Each end of a rotary cutter's shaft runs in a ball bearing, 17 × 35 × 10 mm, carried outside a steel plate. Design the bearing's holder; one shape should serve both ends, so 600 are needed a year.

Measure from the shaft's axis and the plate's outer face. The plates are 10 and 12 mm thick, with a 42 mm hole bored on the axis. The bearing lies from 0 to 10 mm outside the face, and the shaft ends at most 13 mm outside it. The bearing goes in from the plate's side and must not escape outward. The front plate's upper edge is 41 mm above the axis.

The shaft turns at 60 rpm. Cutting and gear forces put up to 850 N across one bearing. Both ends must line up without adjustment.

The holder has to centre a bearing on a bored hole and keep it from moving outward. I turn it from S235 bar: a disc 84 mm in diameter and 8 mm thick, with a 41.98 mm spigot that enters the plate by 3 mm. The spigot does the lining-up, so the screws only clamp.

The seat is 34.98 mm and grips the bearing's outer ring. It ends at a shoulder 10 mm out, where the bore narrows to 30 mm; that stops the bearing. A 45 mm boss reaches out to 14 mm, leaves a 5 mm wall round the seat and surrounds the shaft's end. A chamfer on the spigot's side leads the bearing in.

Three 6.6 mm holes on a 60 mm circle take M6 screws. One side of the disc is milled flat 36 mm from the axis, which keeps it 5 mm inside the front plate's upper edge. The finished piece is painted, with the spigot, the bore and the face that lies on the plate masked: a coat of 0.05 mm would make the spigot 42.08 mm, too big for its hole.

The model, in build123d:

```python
"""Cutter flange. z runs outward along the shaft's axis from the plate's outer face; +x is up."""

from math import acos, cos, degrees, radians, sin, tan
from build123d import *

CLEAR = {3: 3.4, 4: 4.5, 5: 5.5, 6: 6.6, 8: 9, 10: 11, 12: 13.5, 16: 17.5}
BEARINGS = {"6001": (12, 28, 8), "6003": (17, 35, 10), "6004": (20, 42, 12), "6005": (25, 47, 12), "6801": (12, 21, 5), "61808": (40, 52, 7)}
SLIP_FIT = 0.02  # the spigot's diameter under that of the plate's hole
SEATS = {size: round(outside - (0.02 if outside > 30 else 0.01), 2) for size, (_, outside, _) in BEARINGS.items()}  # M7 and N7 bores, which grip their bearings
CUT = Mode.SUBTRACT
X, Y, Z = Vector(1, 0, 0), Vector(0, 1, 0), Vector(0, 0, 1)


def polar(r, angle, about=(0, 0)):
    return about[0] + r * cos(radians(angle)), about[1] + r * sin(radians(angle))


def outline(corners):
    """A face through corners (u, v) or (u, v, radius)."""
    spots, runs = [Vector(c[0], c[1]) for c in corners], []
    for k, corner in enumerate(corners):
        here = spots[k]
        if len(corner) < 3 or not corner[2]:
            runs.append([here])
            continue
        back, on = (spots[k - 1] - here).normalized(), (spots[(k + 1) % len(spots)] - here).normalized()
        half, r = radians(back.get_angle(on)) / 2, corner[2]
        runs.append([here + back * (r / tan(half)), here + (back + on).normalized() * (r / sin(half) - r), here + on * (r / tan(half))])
    return linked(runs)


def linked(runs):
    """A face through single points and three-point arcs, with straight lines between them."""
    edges = []
    for run, following in zip(runs, runs[1:] + runs[:1]):
        if len(run) == 3:
            edges.append(Edge.make_three_point_arc(*run))
        if (Vector(run[-1]) - Vector(following[0])).length > 1e-5:
            edges.append(Edge.make_line(run[-1], following[0]))
    return Face(Wire(edges))


def prism(axis, section, a, b, mode=Mode.ADD):
    """Extrudes a section from a to b along an axis; it is drawn in (y, z) for "x", (x, z) for "y" and (x, y) for "z"."""
    plane, direction = {"x": (Plane.YZ.offset(a), X), "y": (Plane.XZ.offset(-a), Y), "z": (Plane.XY.offset(a), Z)}[axis]
    extrude(plane * (outline(section) if isinstance(section, list) else section), amount=b - a, dir=direction, mode=mode)


def rounds(axis, d, centres, a, b, mode=Mode.ADD):
    """Cylinders from a to b along an axis, their centres given as for prism."""
    a, b = sorted((a, b))
    planes = [Plane({"x": (a, u, v), "y": (u, a, v), "z": (u, v, a)}[axis], z_dir={"x": X, "y": Y, "z": Z}[axis]) for u, v in centres]
    add([Solid.make_cylinder(d / 2, b - a, plane) for plane in planes], mode=mode)


def drill(axis, d, centres, a, b):
    rounds(axis, d, centres, a, b, CUT)


def spun(profile, mode=Mode.ADD):
    """Revolves a closed profile (r, z) about z."""
    revolve(Plane.XZ * outline(profile), Axis.Z, mode=mode)


def turned(start, *steps, bore=0, edge=0.5, mode=Mode.ADD):
    """A stepped round along z from start: each step is (diameter, where it ends); both ends are chamfered."""
    profile, z = [], start
    for d, end in steps:
        profile += [(d / 2, z), (d / 2, end)]
        z = end
    if edge:
        (r0, z0), (r1, z1) = profile[0], profile[-1]
        profile = [(r0 - edge, z0), (r0, z0 + edge), *profile[1:-1], (r1, z1 - edge), (r1 - edge, z1)]
    spun([(bore / 2, start), *profile, (bore / 2, z)], mode)


def bored(start, *steps):
    turned(start, *steps, edge=0, mode=CUT)


def lead_in(d, *mouths, size=0.5):
    """Chamfers a bore on the z axis; each mouth is its height and the way, 1 or -1, in which it opens."""
    for z, out in mouths:
        spun([(0, z), (d / 2 + size, z), (d / 2, z - out * size), (0, z - out * size)], CUT)


FLANGE_HOLES, FLANGE_T = [polar(30, t) for t in (60, 180, 300)], 8
FLANGE_SPIGOT = (42, 3)  # centres a flange in its plate


def flange_outline(grow=0):
    r, flat = 42 + grow, 36 + grow
    turn = degrees(acos(flat / r))
    return linked([[polar(r, t) for t in (turn, 180, -turn)]])


with BuildPart() as flange:
    prism("z", flange_outline(), 0, FLANGE_T)
    turned(FLANGE_T, (45, 14), edge=0)
    turned(-FLANGE_SPIGOT[1], (FLANGE_SPIGOT[0] - SLIP_FIT, 1))
    bored(-FLANGE_SPIGOT[1], (SEATS["6003"], 10), (30, 14))  # housing seat 6003
    lead_in(SEATS["6003"], (-FLANGE_SPIGOT[1], -1))
    drill("z", CLEAR[6], FLANGE_HOLES, 0, FLANGE_T)

result = flange.part
```
